Between a pool robot's filter basket and its pump, the cleaned water needs a closed path. The pump sucks 5 litres a second at up to 0.05 bar.

Datum: the hull floor under the pump's axis; y runs to the tail. The basket is centred at y 115.5, 245 x 106 mm at height 155.5, tapering to 242 x 103 at its foot, 11.5 up. It hangs from a cover that closes your part at height 153, with 3.5 mm screws at (±94, 36) and (±31, -50.5). The pump motor's round turret, 56.5 mm across, rises from a roof at 116.5.

Floor screws, 3.5 mm, come up at x ±124, y 57.5 and 167.5. At the floor the hull is 271 mm wide inside and its tail wall stands at y 178.2; the side walls lean outward by 0.6 degrees, the tail wall by 1. Two posts, 7.5 mm across and 9.2 high, stand on the floor at (±10, 169). A box ahead ends at y 45. The basket is dropped in by hand and must find its seat. 100,000 a year.

The part is a wall round the basket plus a trough to the pump. ABS suits it: shaded, lightly loaded and large, with 2.5 mm walls drafted 0.6 degrees.

The well is about 272 x 134 mm outside at its top and 269 x 131 at its foot, which clears the hull by 1.3 mm at each side and 0.3 at the tail. It leaves 14.5 mm ahead of the basket, 8.5 behind and 11 at each side, so water can leave through every wall. Its bottom is open and stands on the hull floor, held by four screws from below; the hull serves as its floor. The pads that tie the screw bosses to the walls are 10 mm long and end inside the walls; at 12 mm they would stick out 0.5 mm through the well's rounded corners, an undercut in the mould.

The trough flares at 32 degrees from the pump to a mouth about 180 mm wide and 33 high, where 5 litres a second moves at only 0.84 m/s. The turret passes a 57.4 mm hole. The ring left open is about 80 square millimetres, a small leak that avoids another seal.

Low ribs, up to 43 mm above the floor, steer the basket's foot home and let water pass above them.

With such ribs only at x ±100, the long rear wall would be too limp. Suction of 0.05 bar presses it inward with about 200 N. Its foot would give 2.6 mm, until it met the two posts on the hull floor. The wall above, a plate of 267 x 153 mm hinged at its edges and with a stiffness of 3,260 N mm, would bend a further 0.0091 x 0.005 x 153^4 / 3,260 = 7.6 mm halfway up and nearly shut the 8.5 mm behind the basket. So the front and rear walls each have three more ribs, at x 0 and ±50, and lean on the basket's foot after 0.3 mm. The 117 mm of rear wall above the ribs then bends 0.011 x 0.005 x 117^4 / 3,260 = 3.2 mm, which leaves the water 5 mm.

The model, in build123d:

```python
"""Filter well. Here the hull floor lies at z 16.5 and the pump's axis at y -34."""

import math
from functools import cache
from build123d import *

WALL = 2.5
DRAFT, DEEP_DRAFT = 1, 0.6
GAP = 0.3
SIDES = (1, -1)  # left, right
ENDS = (-1, 1)  # nose, tail
CORNERS = [(side, end) for end in ENDS for side in SIDES]
SCREWS = {2.2: (1.7, 1.9, 2.5, 4.6), 2.9: (2.3, 2.5, 3.2, 6), 3.5: (2.7, 3, 3.9, 7.2), 4.2: (3.3, 3.6, 4.6, 8.6), 5.5: (4.3, 4.7, 6, 12)}
PILOT, STIFF_PILOT, CLEAR, BOSS = ({d: row[k] for d, row in SCREWS.items()} for k in range(4))
FLOOR_Z = 16.5
PUMP_Y = -34
TURRET_D = 56
WELL, WELL_Y, WELL_Z = (272, 134), 78.5, 172
GUIDE_X, GUIDE_Y, GUIDE_Z = (-100, -50, 0, 50, 100), 30, (41, 62)
WELL_POSTS = [(side * (WELL[0] / 2 - 12), WELL_Y + end * (WELL[1] / 2 - 12)) for side, end in CORNERS]
TROUGH_R, TROUGH_Z, TROUGH_FLARE = 54.5, 134, 32
DUCT_POSTS = [(side * x, y) for x, y in ((94, 2), (31, -84.5)) for side in SIDES]
BASKET, BASKET_Y, BASKET_Z = (245, 106), 81.5, 28  # the filtered water has 8.5 of room behind it, 11 beside it, 11.5 below it and 14.5 ahead


def slope(degrees):
    return math.tan(math.radians(degrees))


def polar(radius, degrees, x=0, y=0):
    return x + radius * math.cos(math.radians(degrees)), y + radius * math.sin(math.radians(degrees))


def Post(d, root, tip, draft=DRAFT, mode=Mode.ADD):
    """A drafted round along z, d across at its tip."""
    height = abs(tip - root)
    base = Plane((0, 0, root), (1, 0, 0), (0, 0, tip - root))
    return BasePartObject(Solid.make_cone(d / 2 + height * slope(draft), d / 2, height, base) if draft else Solid.make_cylinder(d / 2, height, base), mode=mode)


def Bore(d, start, end, mode=Mode.SUBTRACT):
    """A straight hole along z."""
    return BasePartObject(Solid.make_cylinder(d / 2, abs(end - start), Plane.XY.offset(min(start, end))), mode=mode)


def Cored(d, mouth, end, mode=Mode.SUBTRACT):
    """A hole along z that narrows from its mouth, as its core pin does."""
    return Post(d - 2 * abs(end - mouth) * slope(DEEP_DRAFT), mouth, end, DEEP_DRAFT, mode)


def oblong(width, height, radius, z=0, x=0, y=0):
    """A rounded rectangle, or a slot if the radius is half its height."""
    outline = Face.make_rect(width, height)
    if radius >= height / 2:
        r, end = height / 2, (width - height) / 2
        outline = Face(Wire([edge for s in SIDES for edge in (Edge.make_line((-s * end, -s * r), (s * end, -s * r)), Edge.make_three_point_arc((s * end, -s * r), (s * (end + r), 0), (s * end, s * r)))]))
    elif radius:
        outline = outline.fillet_2d(radius, outline.vertices())
    return Pos(x, y, z) * outline


def blend(*faces, ruled=True):
    """A loft through the faces; its flat sides become true planes."""
    body = Solid.make_loft([face.outer_wire() for face in faces], ruled)
    flat = lambda face: ruled and face.geom_type == GeomType.BSPLINE and len(face.edges()) == 4 and face.is_planar
    return Solid(Shell([Face(Wire.make_polygon([edge @ 0 for edge in face.outer_wire().order_edges()])) if flat(face) else face for face in body.faces()])).fix()


def Pad(width, height, radius, root, tip, draft=DRAFT, mode=Mode.ADD):
    """A drafted block along z, with its size and corner radius given at the root."""
    less = abs(tip - root) * slope(draft)
    corner = max(radius - less, 0.2) if radius else 0
    return BasePartObject(blend(oblong(width, height, radius, root), oblong(width - 2 * less, height - 2 * less, corner, tip)), mode=mode)


def trough_outline(radius, back, z):
    """Round the pump's axis, and flaring back from there."""
    x, y = polar(radius, -TROUGH_FLARE, 0, PUMP_Y)
    mouth = x + (back - y) * slope(TROUGH_FLARE)
    with BuildSketch(Plane.XY.offset(z)) as outline:
        with BuildLine():
            Polyline((x, y), (mouth, back), (-mouth, back), (-x, y))
            ThreePointArc((-x, y), (0, PUMP_Y - radius), (x, y))
        make_face()
    return outline.sketch.face()


WELL_FRONT, DUCT_Z = WELL_Y - WELL[1] / 2, WELL_Z - WALL


def well_rooms():
    """The room for the basket, and the trough that leads from it to the pump."""
    with BuildPart() as room:
        with Locations((0, WELL_Y)):
            Pad(WELL[0] - 2 * WALL, WELL[1] - 2 * WALL, 12.5, WELL_Z, FLOOR_Z, DEEP_DRAFT)
        add(blend(trough_outline(TROUGH_R - WALL - 0.4, WELL_FRONT + 8, TROUGH_Z + WALL), trough_outline(TROUGH_R - WALL, WELL_FRONT + 8, WELL_Z)))
    return room.part


def basket_guides():
    """Low ribs in the well, which lead the basket's foot home, prop the long walls on it and let the water pass."""
    low, high = GUIDE_Z
    with BuildPart() as guides:
        with Locations(*[(x, WELL_Y) for x in GUIDE_X]):
            Pad(2.2, WELL[1], 0, FLOOR_Z, high, 0.5)
        with Locations(*[(0, BASKET_Y + end * GUIDE_Y) for end in ENDS]):
            Pad(WELL[0], 2.2, 0, FLOOR_Z, high, 0.5)
        with Locations((0, WELL_Y)):
            Pad(WELL[0] - WALL, WELL[1] - WALL, 13.5, WELL_Z, FLOOR_Z, DEEP_DRAFT, Mode.INTERSECT)
        with Locations((0, BASKET_Y)):
            add(basket_shape(-GAP, FLOOR_Z), mode=Mode.SUBTRACT)
            add(blend(oblong(BASKET[0] - 4, BASKET[1] - 4, 12, low), oblong(BASKET[0] + 32, BASKET[1] + 32, 30, high + 1)), mode=Mode.SUBTRACT)
    return guides.part


@cache
def make_filter_well():
    with BuildPart() as well:
        with Locations((0, WELL_Y)):
            Pad(*WELL, 15, WELL_Z, FLOOR_Z, DEEP_DRAFT)
        add(blend(trough_outline(TROUGH_R - 0.4, WELL_FRONT + 2, TROUGH_Z), trough_outline(TROUGH_R, WELL_FRONT + 2, DUCT_Z)))
        extrude(trough_outline(TROUGH_R + 9, WELL_FRONT + 1, DUCT_Z - WALL), WALL, dir=(0, 0, 1))
        with Locations(*DUCT_POSTS):
            Post(BOSS[3.5] - 0.4, DUCT_Z - WALL, DUCT_Z - 12.5)
            Cored(PILOT[3.5], DUCT_Z, DUCT_Z - 11.3)
        add(well_rooms(), mode=Mode.SUBTRACT)
        with Locations((0, PUMP_Y)):
            Bore(TURRET_D + 1.4, TROUGH_Z, TROUGH_Z + WALL)
        split(bisect_by=Plane.XY.offset(DUCT_Z), keep=Keep.BOTTOM)
        add(basket_guides())
        for x, y in WELL_POSTS:
            with Locations((x, y)):
                Post(BOSS[3.5], FLOOR_Z, BASKET_Z - GAP)
                with Locations((math.copysign(3, x), 0)):
                    Pad(10, 8, 0, FLOOR_Z, FLOOR_Z + WALL, 0)  # ends inside the well's rounded corner
                with Locations((0, math.copysign(3, y - WELL_Y))):
                    Pad(8, 10, 0, FLOOR_Z, FLOOR_Z + WALL, 0)
                Cored(PILOT[3.5], FLOOR_Z, BASKET_Z)
    return well.part


def basket_shape(less, low=BASKET_Z, high=WELL_Z):
    """The basket's drafted outside, made smaller all round."""
    size = lambda z: [v - 2 * less - 2 * (WELL_Z - z) * slope(DEEP_DRAFT) for v in (*BASKET, 28)]
    return blend(*[oblong(*size(z)[:2], size(z)[2] / 2, z) for z in (low, high)])


result = make_filter_well()
```
